Needed: the rear closure of a small frameless motor, 72 a year. It also carries the motor's driver board. Heights count forward from the board's seat.

- The motor's housing is 74 mm outside and 69 mm inside, and ends at 2 mm. Three M2.5 screws come in radially at 4.5 mm, at 45, 165 and 285 degrees.
- Rear bearing: 8 × 16 × 5 mm, from 4.5 to 9.5 mm, inner ring 10.6 mm across.
- Coil ends reach back to 8 mm.
- The board is 70 mm across, held by four M2.5 screws on a 63 mm circle, at 0, 90, 180 and 270 degrees. It needs the plate as its heat sink. Its encoder chip sits underneath, in the middle, facing a magnet on the shaft.
- Three phase wires and two thermistor wires pass to the board on a 51 mm circle, on opposite sides: the phase wires at 126, 135 and 144 degrees, the thermistor's at 311 and 319.

Bearing and housing must be concentric, so the spigot and the 16 mm bearing seat are turned in one chucking. Aluminium 6061 takes the board's heat and passes it to the housing through the spigot and a 2 mm flange.

The web is 4 mm thick and ends at 7 mm, 1 mm short of the coils. The bearing needs more depth than that, so a 22 mm hub stands 2.5 mm out of the web, inside the ring of coils. A lip with a 13 mm hole stops the outer ring only.

Behind the web a recess, 58 mm across and 3 mm deep, makes room for the encoder chip. The rim left round it is the board's seat and carries its four threads. Eight 13 mm windows lighten the web, and two of them let the wires through. The radial threads are blind and stop short of the windows.

The model, in CadQuery:

```python
"""Motor end plate. The board's seat lies at z = -32, and z points forward."""

import cadquery as cq

DRILL_POINT = 0.18
CAN_D = 74
CAN_LENGTH = 30
STATOR_D = 69
REAR_BEARING_Z = -27.5
DRIVER_Z = -32
DRIVER_HOLES_R, DRIVER_HOLE_D = 31.5, 2.5
END_PLATE_WINDOWS_R, END_PLATE_WINDOW = 21.5, 13
END_PLATE_Z = (-29, -25)
CAN_SCREW_Z = -27.5
CAN_SCREW_ANGLES = (45, 165, 285)
CAN_THREAD = (2.05, 5.2, 2.5, 4.2)  # drill, its depth, thread, its depth
ENCODER_ROOM = 58

# (diameter, z)
END_PLATE_PROFILE = [(13, END_PLATE_Z[0]), (13, REAR_BEARING_Z), (16, REAR_BEARING_Z), (16, -22.9), (16.8, -22.5), (22, -22.5), (22, END_PLATE_Z[1]),
                     (STATOR_D - 1.04, END_PLATE_Z[1]), (STATOR_D - 0.04, END_PLATE_Z[1] - 0.5), (STATOR_D - 0.04, -CAN_LENGTH), (CAN_D, -CAN_LENGTH),
                     (CAN_D, DRIVER_Z + 0.3), (CAN_D - 0.6, DRIVER_Z), (ENCODER_ROOM, DRIVER_Z), (ENCODER_ROOM, END_PLATE_Z[0])]

part = (
    cq.Workplane("XZ")
    .polyline([(d / 2, z) for d, z in END_PLATE_PROFILE])
    .close()
    .revolve(360, (0, 0), (0, 1))
    .copyWorkplane(cq.Workplane("XY"))
    .polarArray(END_PLATE_WINDOWS_R, 0, 360, 8)
    .hole(END_PLATE_WINDOW)
    .copyWorkplane(cq.Workplane("XY"))
    .polarArray(DRIVER_HOLES_R, 0, 360, 4)
    .hole(DRIVER_HOLE_D)
)

# A blind hole from the rim inwards, which ends in the drill's point
d, depth, thread, thread_depth = CAN_THREAD
can_screw = (
    cq.Workplane("XY", origin=(STATOR_D / 2, 0, CAN_SCREW_Z))
    .polyline([(0, 0), (0, thread / 2), (-thread_depth, thread / 2), (-thread_depth, d / 2),
               (-depth, d / 2), (-depth - DRILL_POINT * d, 0)])
    .close()
    .revolve(360, (0, 0), (1, 0))
)
for angle in CAN_SCREW_ANGLES:
    part = part.cut(can_screw.rotate((0, 0, 0), (0, 0, 1), angle))

result = part
```
